Driven by a micro servo, this leg pushes a small indoor walking robot along a table and passes its swing of ±20° to a rear leg through a link. Measured from the servo axis (x forward, y outward) and the table, the servo's single-arm horn has a 7 mm hub, a 1.5 mm thick arm reaching 16 mm outward, and its top at z 33.7 with an M2 thread in the shaft below; the servo case reaches z 29.3, the link's 2.5 mm pin is at (-3, 20.5) with its washer seated at z 35, and the foot wears a soft cap, 7.2 mm across and 14 mm long with a 4.5 mm bore and a 2.6 mm sole, standing 30 to 40 mm from the axis. The servo stalls at 0.117 N m, the link pulls with up to 6.2 N and the table pushes up with up to 2.4 N; 20 are needed a year.

The leg must take servo torque without relying on screw friction, so a pocket follows the horn's hub and arm with 0.2 mm play across. Its underside at z 30.6 clears the servo by 1.3 mm. The M2 screw only holds the leg down.

It is printed in PLA on its flat back. The whole bent profile then lies within the layers, and the 6 mm link boss runs out to the back so that it needs no support.

The foot stands 33.5 mm out. At stall it pushes with about 3.5 N, and the 4 × 4 mm shin sees 3.5 × 31 / 9.8 = 11 MPa at the knee. The shin leans 6°. Bevels of 0.5 mm ease its edges, and the cap's bore stretches about 5% round it, which holds the cap on. The screw holes are drilled after printing.

CAD program (FreeCAD, mm):

```python
"""Left front leg."""

import math
import FreeCAD as App
import Part
from FreeCAD import Vector

FRONT_PIN = (-3, 20.5)  # behind and outward of the hip
SPLINE_TOP = 14
HORN_HUB_D, HORN_H, HORN_SOCKET = 7, 4, 2.8
HORN_ARM = 14
HORN_ROOT_D = 6
HORN_TIP_D = 4
HORN_Z = SPLINE_TOP - HORN_SOCKET
HORN_TOP = HORN_Z + HORN_H
POCKET_PLAY = 0.2  # round a horn
LEAD_IN, SMALL_LEAD_IN = 0.4, 0.3
M2_HOLE = 2.2
PIN_HOLE = 2.7
DECK = 18.5
LEG_T = 4
EDGE_BEVEL = 0.5  # along the leg's edges
SPLAY = 6
CAP_D = 7.2
CAP_L = 14
CAP_TIP = 2.6
FRONT_BACK, FRONT_TOP, FRONT_UNDER = -6, 35, 30.6
FRONT_KNEE, FRONT_INNER_KNEE, FRONT_REACH = 27, 25, 33.5
PAD_R, PAD_SHOULDER, PAD_END, PAD_BEVEL = 6, (4.5, 19), 25, 1.5
BOSS_D = 6
KNEE_R = 3
INNER_KNEE_R = 2
BOSS_TOP = FRONT_TOP  # the link's washer sits here


def sin(degrees):
    return math.sin(math.radians(degrees))


def cos(degrees):
    return math.cos(math.radians(degrees))


def shin(along, across=0):
    """A point of the leg's straight end: so far up from the tip of its cap, and so far out from its centre line."""
    along -= CAP_D / 2
    return Vector(FRONT_BACK,
                  FRONT_REACH - along * sin(SPLAY) + across * cos(SPLAY),
                  CAP_D / 2 + along * cos(SPLAY) + across * sin(SPLAY))


def knee_bend(start, corner, radius):
    """The arc that runs on from the shin toward a corner on a level line, and the arc that rounds the corner."""
    inward = Vector(0, -cos(SPLAY), -sin(SPLAY))
    chord = corner - start
    bend_r = chord.dot(chord) / (2 * chord.dot(inward))
    centre = start + inward * bend_r

    # the rounding touches both the level line and the bend from inside
    z = corner.z - radius
    y = centre.y + math.sqrt((bend_r - radius) ** 2 - (z - centre.z) ** 2)
    round_centre = Vector(corner.x, y, z)
    outward = (round_centre - centre).normalize()
    meet = centre + outward * bend_r
    end = round_centre + Vector(0, 0, radius)

    bend_middle = centre + (outward - inward).normalize() * bend_r
    round_middle = round_centre + (outward + Vector(0, 0, 1)).normalize() * radius
    return Part.Arc(start, bend_middle, meet).toShape(), Part.Arc(meet, round_middle, end).toShape(), end


def leg_outline():
    """The leg's side view: along its top to the knee, in an arc down into the cap, and back along its underside."""
    half = LEG_T / 2
    outer, inner = shin(CAP_L, half), shin(CAP_L, -half)
    bend, knee, top_end = knee_bend(outer, Vector(FRONT_BACK, FRONT_KNEE, FRONT_TOP), KNEE_R)
    inner_bend, inner_knee, under_end = knee_bend(inner, Vector(FRONT_BACK, FRONT_INNER_KNEE, FRONT_UNDER), INNER_KNEE_R)
    top = Part.makePolygon([under_end, Vector(FRONT_BACK, 0, FRONT_UNDER), Vector(FRONT_BACK, 0, FRONT_TOP), top_end])
    end = Part.makePolygon([
        outer,
        shin(CAP_TIP + EDGE_BEVEL, half), shin(CAP_TIP, half - EDGE_BEVEL),  # lead-in for the cap
        shin(CAP_TIP, EDGE_BEVEL - half), shin(CAP_TIP + EDGE_BEVEL, -half),
        inner,
    ])
    return Part.Face(Part.Wire(top.Edges + [knee, bend] + end.Edges + [inner_bend, inner_knee]))


def horn_outline(play=0):
    """A single-arm horn from above: its hub, and a tapering arm."""
    hub, root, tip = ((d + play) / 2 for d in (HORN_HUB_D, HORN_ROOT_D, HORN_TIP_D))
    taper = math.atan((root - tip) / HORN_ARM)
    angle = taper + math.acos(root * math.cos(taper) / hub)  # where the arm leaves the hub
    x, y = hub * math.cos(angle), hub * math.sin(angle)
    right, left = Vector(x, y, 0), Vector(-x, y, 0)
    tip_right, tip_left = Vector(tip, HORN_ARM, 0), Vector(-tip, HORN_ARM, 0)
    return Part.Face(Part.Wire([
        Part.Arc(left, Vector(0, -hub, 0), right).toShape(),
        Part.LineSegment(right, tip_right).toShape(),
        Part.Arc(tip_right, Vector(0, HORN_ARM + tip, 0), tip_left).toShape(),
        Part.LineSegment(tip_left, left).toShape(),
    ]))


def boss_outline(centre, diameter, back):
    """A round boss that runs out square to the leg's back, on which the leg is printed."""
    x, y = centre
    r = diameter / 2
    start, end = Vector(x, y + r, 0), Vector(x, y - r, 0)
    sides = Part.makePolygon([start, Vector(back, y + r, 0), Vector(back, y - r, 0), end])
    return Part.Face(Part.Wire(sides.Edges + [Part.Arc(end, Vector(x + r, y, 0), start).toShape()]))


def leg_bar(side_view, back):
    """A leg's side view, made solid forward from its back, with bevelled edges."""
    bar = side_view.extrude(Vector(LEG_T, 0, 0))
    middle = back + LEG_T / 2
    return bar.makeChamfer(EDGE_BEVEL, [e for e in bar.Edges if abs(e.CenterOfMass.x - middle) > LEG_T / 4])


# pad over the horn
pad_sides = Part.makePolygon([Vector(x, y, FRONT_UNDER) for x, y in (
    (PAD_R, 0), PAD_SHOULDER, (FRONT_BACK + LEG_T, PAD_END), (FRONT_BACK, PAD_END),
    (FRONT_BACK, -PAD_R / 2), (FRONT_BACK / 2, -PAD_R), (0, -PAD_R))])
pad_round = Part.Arc(Vector(0, -PAD_R, FRONT_UNDER),
                     Vector(PAD_R * cos(45), -PAD_R * sin(45), FRONT_UNDER),
                     Vector(PAD_R, 0, FRONT_UNDER)).toShape()
leg = Part.Face(Part.Wire(pad_sides.Edges + [pad_round])).extrude(Vector(0, 0, FRONT_TOP - FRONT_UNDER))
leg = leg.makeChamfer(PAD_BEVEL, [e for e in leg.Edges
                                  if abs(e.CenterOfMass.z - FRONT_TOP) < 0.001 and e.CenterOfMass.x > 0])
leg = leg.makeChamfer(EDGE_BEVEL, [e for e in leg.Edges
                                   if all(abs(v.X - FRONT_BACK) < 0.001 for v in e.Vertexes)
                                   and abs(e.Vertexes[0].Z - e.Vertexes[-1].Z) < 0.001])

leg = leg.fuse(leg_bar(leg_outline(), FRONT_BACK)).removeSplitter()
boss = boss_outline(FRONT_PIN, BOSS_D, FRONT_BACK).extrude(Vector(0, 0, BOSS_TOP - FRONT_UNDER))
leg = leg.fuse(boss.translated(Vector(0, 0, FRONT_UNDER))).removeSplitter()

# pocket for the single-arm horn of a 9 g servo
pocket = horn_outline(POCKET_PLAY).extrude(Vector(0, 0, DECK + HORN_TOP - FRONT_UNDER))
leg = leg.cut(pocket.translated(Vector(0, 0, FRONT_UNDER)))
hub_r = (HORN_HUB_D + POCKET_PLAY) / 2
tip_r = (HORN_TIP_D + POCKET_PLAY) / 2
leg = leg.makeChamfer(LEAD_IN, [e for e in leg.Edges
                                if abs(e.CenterOfMass.z - FRONT_UNDER) < 0.001
                                and abs(e.CenterOfMass.x) < hub_r
                                and -hub_r < e.CenterOfMass.y < HORN_ARM + tip_r])

# screw and pin holes, with bevelled mouths
for (x, y), diameter, top in (((0, 0), M2_HOLE, FRONT_TOP), (FRONT_PIN, PIN_HOLE, BOSS_TOP)):
    r = diameter / 2
    leg = leg.cut(Part.makeCylinder(r, top - FRONT_UNDER + 2, Vector(x, y, FRONT_UNDER - 1)))
    leg = leg.cut(Part.makeCone(r, r + SMALL_LEAD_IN, SMALL_LEAD_IN, Vector(x, y, top - SMALL_LEAD_IN)))

result = leg
Part.show(result)
```
